When a stove's door is opened, ash drops from the sill, and this ledge below has to catch it. Measured in mm from the middle of the front plate's lower edge, three M5 threads lie at x 0 and ±130, 8.5 up. The door is 358 wide and its underside is at 65; the opening behind it is 322 wide. An air lever swings below, 22° to either side, about a pivot 197 behind the front plate; the top of its grip reaches 10.5 up. Slow fire is at the right, and the user should be able to read that from the ledge. Someone may lean 200 N on the front edge. The front plate is hot, and 2,000 are wanted each year.

One folded sheet can be shelf, lip and fixing flange: 3 mm S235, laser-cut, folded, drilled after bending and painted.

It is 405 wide, more than the door, and reaches about 113 forward. The top starts 20 above the datum, which clears the lever's grip. It rises 3° toward the front and ends in a lip turned up by 30°, so ash stays on it. The front corners are cut by 14.

The flange is 324 wide, with reliefs at its ends, so the shelf's wings still run back to the stove. With 200 N on the middle of the edge, the flange sees 22,600 Nmm, about 50 MPa across its three 5.5 holes. Near a corner, one screw takes about 3 kN, or 210 MPa, and a stainless A2-70 one yields at 450. Its pull, 8 above the flange's lower edge, bends the 97 of flange nearest to it with 24,000 Nmm, about 175 MPa of the 235 that S235 bears, which makes the flange the weak point.

A wedge cut through the sheet above the lever's slow end narrows to the right, toward less air. A little fine ash can fall through it.

The model, in FreeCAD:

```python
"""Ash shelf, drawn with its top level.

The origin is the middle of the top's rear edge, 20 above the datum. As fitted, the
front is tilted up by 3 degrees, which stands the flange upright.
"""

from math import cos, radians, sin

import FreeCAD as App
import Part
from FreeCAD import Vector

DUCT_T = 3
SCREW_D = 5.5
SHELF_W = 405
SHELF_D = 98
SHELF_TILT = 3
SHELF_LIP, SHELF_LIP_ANGLE, SHELF_TAPER, SHELF_FLANGE_W = 16, 30, 14, 324
SHELF_MARK = [(110, -84), (129, -84), (110, -77)]  # the wedge that the air lever is read by
SHELF_FLANGE, SHELF_SCREW_DROP, SHELF_SCREW_XS = 19.5, 11.5, (-130, 0, 130)


def bent(p, t, width):
    """Sheet of the given width that lies t thick to the left of the points; inside radius t."""
    left = [Vector(1, 0, 0).cross(b - a).normalize() for a, b in zip(p, p[1:])]
    other = [q + (a + b) * (t / (1 + a.dot(b))) for q, a, b in zip(p, left[:1] + left, left + left[-1:])]
    profile = Part.Face(Part.makePolygon(p + other[::-1] + p[:1]))
    sheet = profile.translated(Vector(-width / 2, 0, 0)).extrude(Vector(width, 0, 0))
    for k in range(1, len(left)):
        radii = (2 * t, t) if left[k - 1].cross(left[k]).x > 0 else (t, 2 * t)
        for corner, radius in zip((p[k], other[k]), radii):
            nearest = min(sheet.Edges, key=lambda e: e.CenterOfMass.distanceToPoint(corner))
            sheet = sheet.makeFillet(radius, [nearest])
    return sheet


def polar(radius, angle):
    return Vector(0, radius * cos(radians(angle)), radius * sin(radians(angle)))


t, tip = DUCT_T, Vector(0, -SHELF_D, 0) + polar(SHELF_LIP, 180 - SHELF_LIP_ANGLE)
shelf = bent([Vector(0, -0.5, 0), Vector(0, -SHELF_D, 0), tip], t, SHELF_W)
front = min(shelf.Faces, key=lambda f: f.CenterOfMass.y)
shelf = shelf.makeChamfer(SHELF_TAPER, [e for e in front.Edges if e.Length < 2 * t])

relief_w = SHELF_FLANGE_W + 2 * t
reliefs = Part.makeBox(relief_w, 6 * t, t, Vector(-relief_w / 2, -3 * t, -t))  # bend reliefs
mark = Part.Face(Part.makePolygon([Vector(x, y, 0) for x, y in SHELF_MARK + SHELF_MARK[:1]]))
cutouts = [reliefs, mark.extrude(Vector(0, 0, -t))]

flange = bent([polar(SHELF_FLANGE, SHELF_TILT - 90), Vector(0, 0, 0), Vector(0, -3 * t, 0)], t, SHELF_FLANGE_W)
screws = [
    Part.makeCylinder(
        SCREW_D / 2, 2 * (t + 1), Vector(x, -(t + 1), -SHELF_SCREW_DROP), Vector(0, 1, 0)
    ).rotated(Vector(0, 0, 0), Vector(1, 0, 0), SHELF_TILT)  # the flange, where it lies on the firebox
    for x in SHELF_SCREW_XS
]

result = shelf.cut(cutouts).fuse(flange).cut(screws).removeSplitter()
Part.show(result)
```
